What decides whether our classroom robot stops before a table edge is its tyres. It drives at 300 mm/s on smooth tables and floors, and each tyre carries 1.6 N.

The tyre goes on a plastic rim, 56 mm across at the outer edge and 55.9 at the inner, 4 mm wide, with a wall 1.8 mm thick. The axle is 30 mm above the floor. Ahead of the wheel, the body begins 33.5 mm from the axle.

A school technician must be able to change it by hand, and it must not creep round or walk off the rim when the motor stalls at 60 mN m. It must leave the rim's open side free, since the disc there has holes for toy bricks up to 20.3 mm from the centre. Plan for 600 a year.

Grip on a smooth table asks for soft rubber, so this is natural rubber, pressed in a mould. The mould parts in the middle of the tread, where a shallow seam 0.2 mm deep hides the line.

The tyre is moulded 58.9 mm across and 6 wide. Its groove is 54.8 mm across, 1.2 under the rim. That 2 % of stretch holds it by friction, with no glue, so a hand can pull it off. On each side a 1 mm lip reaches in to 52.4 mm, or about 53.6 once stretched, and so covers 1.2 mm of the rim's wall. The lips keep the tyre from walking off and stay well outside the brick holes.

The 58.9 mm is the size off the rim. Stretched over the rim, the tyre grows to 60 mm, which puts the axle at its 30. A tyre moulded at 60 mm would grow to about 61.1 and lift the axle some 0.55 mm too high.

Each half of the tread has 64 cross grooves, 0.6 mm wide and 0.4 deep. The two rows are staggered by 2°, so their grooves don't meet the floor together. The outer edges are rounded to 1.2 mm.

The model, in FreeCAD:

```python
"""Tyre."""

import FreeCAD as App
import Part
from FreeCAD import Vector
import math

TYRE_D = 58.9  # as moulded; it grows to 60 on the rim
TYRE_W = 6
RIM_D = 56
RIM_W = 4
BEAD_D, TYRE_EDGE = 52.4, 1.2
TYRE_STRETCH = 1.2  # the bore is this much under the rim
TREADS, TREAD_W, TREAD_DEPTH, TREAD_STAGGER, TYRE_SEAM = 64, 0.6, 0.4, 2, 0.2
DRAFT = 1


def tan(degrees):
    return math.tan(math.radians(degrees))


def tyre_seat():
    """The groove that grips the rim, as moulded."""
    r = (RIM_D - TYRE_STRETCH) / 2
    seat = Part.makeCone(r - RIM_W * tan(DRAFT), r, RIM_W, Vector(0, 0, -RIM_W / 2))
    bead = Part.makeCylinder(BEAD_D / 2, TYRE_W, Vector(0, 0, -TYRE_W / 2))
    return seat.fuse(bead)


def make_tyre():
    tyre = Part.makeCylinder(TYRE_D / 2, TYRE_W, Vector(0, 0, -TYRE_W / 2))
    rims = [e for e in tyre.Edges if isinstance(e.Curve, Part.Circle)]
    tyre = tyre.makeFillet(TYRE_EDGE, rims)
    tyre = tyre.cut(tyre_seat())
    treads = []
    for way, start in ((1, 0), (-1, TREAD_STAGGER)):
        corner = Vector(TYRE_D / 2 - TREAD_DEPTH, -TREAD_W / 2, min(0, way * TYRE_W))
        tread = Part.makeBox(2 * TREAD_DEPTH, TREAD_W, TYRE_W, corner)
        for i in range(TREADS):
            angle = start + 1 + i * 360 / TREADS
            treads.append(tread.rotated(Vector(0, 0, 0), Vector(0, 0, 1), angle))
    tyre = tyre.cut(treads)
    # the seam between the two rows
    base = Vector(0, 0, -TYRE_SEAM)
    seam = Part.makeCylinder(TYRE_D / 2 + 1, 2 * TYRE_SEAM, base)
    seam = seam.cut(Part.makeCylinder(TYRE_D / 2 - TYRE_SEAM, 2 * TYRE_SEAM, base))
    return tyre.cut(seam).removeSplitter()


result = make_tyre()
Part.show(result)
```
